A long thumb slider on the back of a pipette works its tip release. Sizes in mm from the handle's axis and foot; x points to the slider's side.
- It travels 10 down. The thumb presses with up to 20 N at x 17, height 100.
- It completes the handle's outline from height 9.5 up, and clears a cap of radius 12.7 above 81.5.
- The handle's back wall runs from x 6.6 (7.1 at the upper slots) to 8.3 at its slots. Between them it bulges out to a radius of 10.2 at the foot and 11 at height 81.5. Its slots lie 6.4 to 8.2 each side of centre, at heights 13.5 to 26 and 63 to 75.5.
- From height 24.9 to 81.5 a hollow spine on that wall, up to 11.1 wide, stands out to x 15.3. A slot 4.8 wide in it, from height 66 up, gives the slider a way to the return spring.
- It drives a gear (module 0.6, 12 teeth, 2.6 wide) at x 10.5, height 17, on the −y side. The gear moves half as far.
- A return spring, 5 diameter at x 9.8, pushes up at height 76.5. Until the slider is fitted, a fin 1 thick holds the spring.
- Comes off without tools; steam at 121 °C. 40,000 a year.

The slider is a curved shell with 1.5 mm walls, moulded in PVDF: it bends enough to be pinched, slides well and bears steam.

Four catches, each 1 mm thick with a 0.6 mm barb, hook 0.5 mm behind the edges of the handle's slots. Pinching the flanks frees them. They stand 49.5 mm apart in height because the thumb presses about 5 mm outside the gear: 20 × 5.2 / 49.5 = 2.1 N holds it against that tipping. At the end of the travel the catches land on the slots' lower ends, at x 8.3, and the lever grows to 8.7 mm: 20 × 8.7 / 49.5 = 3.5 N, which the upper two barbs must hold. Each is 2.5 mm tall, so a 12.5 mm slot gives 10 mm of travel.

A rack of six teeth is moulded inside. The gear rolls along only 5 mm of it, less than three teeth, and pointed tooth ends help the rack to find the gear as the slider goes on.

Higher up a ramped fork straddles the fin, presses the spring off it and takes it over, so fitting needs no tool.

The part in FreeCAD (millimetres):

```python
"""Pusher."""

import math
import FreeCAD as App
import Part
from FreeCAD import Vector

DRAFT = 0.55
LEAN = math.tan(math.radians(DRAFT))
PLAY = 0.1
EJECT = 10
SEAM_H, SPLIT_X, GAP = 81.5, 8.3, 0.2
GRIP = [(0, 11.2, 16.5), (9.5, 11.9, 16.9), (24, 12.6, 17.5), (38, 13, 18), (53, 13.2, 18.4), (68, 13.2, 18.7)]  # height, radius, reach to +x
FLARE = [(78, 13.2, 19), (84, 13.1, 19.5), (89, 12.9, 20.7), (95, 12.7, 23), (108, 12.4, 29)]
CROWN = [(32, 95), (20, 99.7), (12, 102), (5, 103.7), (-4, 106.3), (-14, 109), (-23, 109.7), (-31.5, 106.8), (-36.8, 100.8), (-38.8, 94), (-39, 88)]
CAP_BACK_R = 12.7
FLOOR_H, WALL, PUSHER_WALL, PUSHER_H = 10, 1.6, 1.5, GRIP[1][0]
ROOM_X = 6.6
CATCH_HS, CATCH_Y, CATCH_T, CATCH_TALL, BARB = (23.5, 73), 7.1, 1, 2.5, 0.6
TAB_H, TAB_W, FIN_T, FIN_X = 76.5, 4.4, 1, 12.4
MODULE = 0.7
WHEEL_TEETH = 20
PINION_TEETH = 8
AXLE_X = MODULE * (WHEEL_TEETH + PINION_TEETH) / 2
GEAR_MODULE = 0.6
GEAR_TEETH = 12
GEAR_H = 17
GEAR_X = 10.5
GEAR_R = GEAR_MODULE * GEAR_TEETH / 2


def prism(points):
    """The face within a closed line of points."""
    return Part.Face(Part.makePolygon(points + points[:1]))


def drafted(outline, x, depth, angle):
    """A solid from a counterclockwise outline of (y, z) at x, which widens by angle over its depth along x."""
    near = [Vector(x, y, z) for y, z in outline]
    grow = abs(depth) * math.tan(math.radians(angle))
    far = []
    for i, point in enumerate(near):
        before = (point - near[i - 1]).normalize().cross(Vector(1, 0, 0))
        after = (near[(i + 1) % len(near)] - point).normalize().cross(Vector(1, 0, 0))
        far.append(point + (before + after) * (grow / (1 + before.dot(after))) + Vector(depth, 0, 0))
    return Part.makeLoft([Part.makePolygon(line + line[:1]) for line in (near, far)], True, True)


def egg(h, belly, back, half):
    """The handle's section: two half ellipses that reach belly to -x and back to +x."""
    turns = [k * math.pi / 12 for k in range(12, 36)]
    points = [Vector(math.cos(t) * (back if math.cos(t) > 0 else belly), half * math.sin(t), h) for t in turns]
    curve = Part.BSplineCurve()
    curve.interpolate(Points=points, PeriodicFlag=True, Parameters=[float(k) for k in range(25)])
    return curve.toShape()


def grip(rows, wall=0):
    """The handle's form through rows, less a wall."""
    return Part.makeLoft([Part.Wire([egg(h, r - wall, reach - wall, r - wall)]) for h, r, reach in rows], True, False, False, 8)


def crown(depth=0):
    """All that lies under the cambered top that the pusher shares with the handle's cap, less a depth."""
    def side(y, drop):
        line = [Vector(x + 0.35 * drop, y, h - drop) for x, h in CROWN]
        curve = Part.BSplineCurve()
        curve.interpolate(line)
        rest = Part.makePolygon([line[-1], Vector(line[-1].x, y, -5), Vector(line[0].x, y, -5), line[0]])
        return Part.Wire([curve.toShape()] + rest.Edges)
    return Part.makeLoft([side(-16, depth + 2.2), side(0, depth), side(16, depth + 2.2)], True, False, False, 8)


def rack(first, last, crest, depth):
    """Teeth first to last of the rack on the -y side of the ejector gear, from x = crest down to its root."""
    pitch, slope = math.pi * GEAR_MODULE, math.tan(math.radians(20))
    line = [(-(GEAR_R + rise * GEAR_MODULE), GEAR_H + (k + 0.5) * pitch + way * (pitch / 4 - 0.05 + rise * GEAR_MODULE * slope))
            for k in range(first, last + 1) for way, rise in ((-1, 1.1), (-1, -0.8), (1, -0.8), (1, 1.1))]
    outline = line + [(-(GEAR_R + 1.9), h) for _, h in (line[-1], line[0])]
    teeth = drafted(outline, crest, depth, DRAFT)
    # pointed ends find the gear as the pusher goes on
    return teeth.fuse(drafted(outline, crest, -0.3, -25))


def rib(x, y0, y1, h, tall):
    """A rib of the pusher that stands out to x, with draft."""
    low, high = min(y0, y1), max(y0, y1)
    return drafted([(low, h), (high, h), (high, h + tall), (low, h + tall)], x, 15, DRAFT)


def eased(size, h):
    """A size of the handle's hollow at height h, which its core's draft widens."""
    return size + math.copysign(LEAN * (h - FLOOR_H - WALL), size)


def pusher_room(wall):
    return grip(GRIP + FLARE, wall).common(crown(1.2 * wall))


edge = SPLIT_X + GAP
out = CATCH_Y + CATCH_T

# a ramped fork that takes the spring off the frame's fin
nose = AXLE_X - 2.5
ramp_h = TAB_H + 1.1
ramp = prism([Vector(nose - 3, -5, ramp_h + 2), Vector(nose - 3, -5, ramp_h - 4), Vector(nose + 6, -5, ramp_h - 4)]).extrude(Vector(0, 10, 0))
slit = FIN_T / 2 + GAP
slot = prism([Vector(x, y, TAB_H - 4) for x, y in ((0, -slit - GAP), (FIN_X + 0.4, -slit), (FIN_X + 0.4, slit), (0, slit + GAP))]).extrude(Vector(0, 0, 8))
tab = rib(nose, -TAB_W / 2, TAB_W / 2, TAB_H, CATCH_TALL).cut(ramp).cut(slot)

# rack and four catches, which let go when the pusher's flanks are pinched
catches = []
for side in (-1, 1):
    for h in CATCH_HS:
        face = eased(ROOM_X, h - EJECT) - PLAY
        plan = [(20, 0), (20, 14), (edge, 14), (edge, out), (face, out), (face, out + BARB), (face - 0.3, out + BARB), (face - 1.4, out - 0.3), (face - 1.4, 0)]
        catch = prism([Vector(x, side * y, h - 1) for x, y in plan]).extrude(Vector(0, 0, CATCH_TALL + 2))
        catches.append(catch.common(rib(face - 1.5, side * CATCH_Y, side * 15, h + 0.03, CATCH_TALL - 0.06)))
fittings = rack(-2, 3, GEAR_X, 8).multiFuse([tab] + catches)
fittings = fittings.common(grip(GRIP + FLARE, PUSHER_WALL / 2))

pusher = grip(GRIP + FLARE).common(crown())
pusher = pusher.makeFillet(1.5, [e for e in pusher.Edges if e.BoundBox.ZMin > SEAM_H])
pusher = pusher.common(Part.makeBox(40 - edge, 40, 120 - PUSHER_H, Vector(edge, -20, PUSHER_H)))
pusher = pusher.cut(pusher_room(PUSHER_WALL))
pusher = pusher.cut(Part.makeCylinder(CAP_BACK_R + GAP, 30, Vector(0, 0, SEAM_H)))
pusher = pusher.fuse(fittings).removeSplitter()

result = pusher
Part.show(result)
```
